Design the former for the coil of a 12 V mower clutch. The coil is wound on it, set in a steel housing and potted in epoxy.

- Winding: 360 turns of 1.0 mm enamelled wire, about 1.06 mm over its enamel, 16 turns to a layer.
- The first turn's end must get out past the later layers without being crushed.
- It stands on the housing's floor, round a 70 mm steel pole. The pole has a 73 mm lip whose underside is 21.85 mm above the floor.
- A rotor skirt with a 131.4 mm inside diameter turns round the coil; keep at least 3 mm radially for resin and running gap.
- The winding reaches 110 °C.
- Yearly need: 30,000.

Sixteen wires side by side take 17.0 mm, and 360 turns need 23 layers. The space between the cheeks is 17.15 mm high at the barrel and runs out to a diameter of 124 mm, which leaves 3.7 mm to the skirt.

I mould it in PA6-GF30, which insulates the wire from the steel and stands the heat. Slides form the winding space, so the cheeks thin by 0.6 mm toward their rims for draft. The barrel's wall is 1.5 mm, to leave room for copper.

The lower cheek is thicker, 2.8 mm at the barrel, because it holds a groove 2 mm wide and 1.6 mm deep. The first turn's end runs out in it, below the other layers.

Overall height is 21.45 mm, 0.4 mm under the pole's lip. The bore is 70.8 mm at mid-height, with draft. Resin fills both gaps.

CAD program (FreeCAD, mm):

```python
"""Bobbin."""

import math
import FreeCAD as App
import Part
from FreeCAD import Vector

PLATE, SHELL_T = 4, 5  # sheet of rotor and armature, and of the shell, whose floor limits the flux
SKIM = 0.2  # stock on pressed faces that are turned
SHELL_Z = 1.5
BRAKE_Z = 38
AIR_GAP = 0.45  # the armature's stroke when new; worn out at 1.3
POLE_GAP = 0.5  # between field and rotor
ARMATURE_T = 3.9
ROTOR_T = PLATE - SKIM
ROTOR_Z = BRAKE_Z - ARMATURE_T - AIR_GAP
ROTOR_BACK = ROTOR_Z - ROTOR_T
FLOOR_T = SHELL_T - SKIM
POLE_D = 70
POLE_LIP_T = 1.2
POLE_H = ROTOR_BACK - POLE_GAP
FLOOR_Z = SHELL_Z + FLOOR_T
BOBBIN_WALL = 1.5
BOBBIN_BASE = 2.8
BOBBIN_D = 124
COIL_PLAY = 0.4  # round the pole and under its lip; the resin fills it
CHEEK_THIN = 0.6  # the bobbin's cheeks thin toward their rims for draft
START_W = 2
START_DEPTH = 1.6
BARREL_R = POLE_D / 2 + COIL_PLAY + BOBBIN_WALL
BOBBIN_H = POLE_H - POLE_LIP_T - COIL_PLAY - FLOOR_Z
DRAFT = 0.75


def tan(angle):
    return math.tan(math.radians(angle))


def section(*points):
    """Half a section of a round piece, from (radius, height) corners."""
    corners = [Vector(r, 0, z) for r, z in points]
    return Part.Face(Part.makePolygon(corners + corners[:1]))


def winding_room(r):
    """The section between the bobbin's cheeks, out to a radius."""
    thin = CHEEK_THIN * (r - BARREL_R) / (BOBBIN_D / 2 - BARREL_R)
    return section((BARREL_R, BOBBIN_BASE), (r, BOBBIN_BASE - thin), (r, BOBBIN_H - BOBBIN_WALL + thin), (BARREL_R, BOBBIN_H - BOBBIN_WALL))


def groove_section(y, width, height):
    """An upright rectangle across the groove, centred on the cheek's face."""
    x, z = width / 2, height / 2
    corners = [
        Vector(-x, y, BOBBIN_BASE - z),
        Vector(x, y, BOBBIN_BASE - z),
        Vector(x, y, BOBBIN_BASE + z),
        Vector(-x, y, BOBBIN_BASE + z),
    ]
    return Part.makePolygon(corners + corners[:1])


bore, lean = POLE_D / 2 + COIL_PLAY, BOBBIN_H / 2 * tan(DRAFT)
origin, axis = Vector(0, 0, 0), Vector(0, 0, 1)
bobbin = section((bore + lean, 0), (BOBBIN_D / 2, 0), (BOBBIN_D / 2, BOBBIN_H), (bore - lean, BOBBIN_H)).revolve(origin, axis, 360)
bobbin = bobbin.cut(winding_room(BOBBIN_D / 2).revolve(origin, axis, 360))

# the groove for the coil's start widens outward and ends at the barrel
start_l = BOBBIN_D / 2 - BARREL_R + 2
widen = 2 * start_l * tan(DRAFT)
start_y = 1 - BARREL_R
start = Part.makeLoft(
    [
        groove_section(start_y, START_W, 2 * START_DEPTH),
        groove_section(start_y - start_l, START_W + widen, 2 * START_DEPTH + widen),
    ],
    True,  # solid
    True,  # ruled
)
start = start.cut(Part.makeCylinder(BARREL_R, BOBBIN_H))

result = bobbin.cut(start).removeSplitter()
Part.show(result)
```
